**Stiffener in the oil bath of a hydro generator's thrust bearing**

- Twelve stand 30° apart round the bath and tie its floor to a ledge ring above, so that the floor bends less under the bearing: 600 a year.
- Floor: top at height 85, counted from the stator frame's top.
- Ledge: underside at height 178.
- Drum: bore radius 527. The seams that join floor and ledge to the drum run round the two outer corners of the rib's place; the lower one is 8 wide.
- An oil cooler fills the bath out to radius 397 and is lowered in from above.
- Load: 250 kN presses on the floor inside radius 270 and leaves through the drum, so each rib's share is 20.8 kN.
- It stands in warm mineral oil, which must run off the floor when the bath is emptied.

The floor alone would have to hold its rim flat by its own thickness. With a ledge above and ribs between, floor and ledge work together as a box round the rim, so each rib fills the full 93 between them.

It reaches inward to radius 405, as far as the cooler allows with 8 to spare, because a longer rib supports the floor nearer to the load.

The inner foot is the worst spot. I estimate 150 MPa there under full thrust, to be tested. In 25 plate S355 yields at 345 MPa, a margin of 2.3; S235 would leave 1.5. The blank is flame-cut and needs no machining.

Both outer corners are cropped by 20. The ring seams then pass behind the rib without a break, and the lower opening lets oil run from one bay to the next when the bath is drained.

The part in FreeCAD (millimetres):

```python
"""Rib, drawn lying flat. The origin is its inner foot, at radius 405 on the floor's top (height 85);
x runs outward to the drum, y up to the ledge, and z through the plate's thickness."""

import FreeCAD as App
import Part
from FreeCAD import Vector

WELD_GAP = 0.05
DRUM_R, DRUM_T = 542, 15
BATH_R = DRUM_R - DRUM_T
FLOOR_Z = 45
FLOOR_T = 40
FLOOR_TOP = FLOOR_Z + FLOOR_T
LEDGE_T = 30
LEDGE_TOP = 208
LEDGE_Z = LEDGE_TOP - LEDGE_T
RIB_T = 25
RIB_R = 405
RIB_SNIPE = 20

length = BATH_R - WELD_GAP - RIB_R
height = LEDGE_Z - FLOOR_TOP

plate = Part.Face(Part.makePolygon([
    Vector(0, 0, 0),
    Vector(length - RIB_SNIPE, 0, 0),
    Vector(length, RIB_SNIPE, 0),
    Vector(length, height - RIB_SNIPE, 0),
    Vector(length - RIB_SNIPE, height, 0),
    Vector(0, height, 0),
    Vector(0, 0, 0),
]))
rib = plate.extrude(Vector(0, 0, RIB_T))

result = rib
Part.show(result)
```
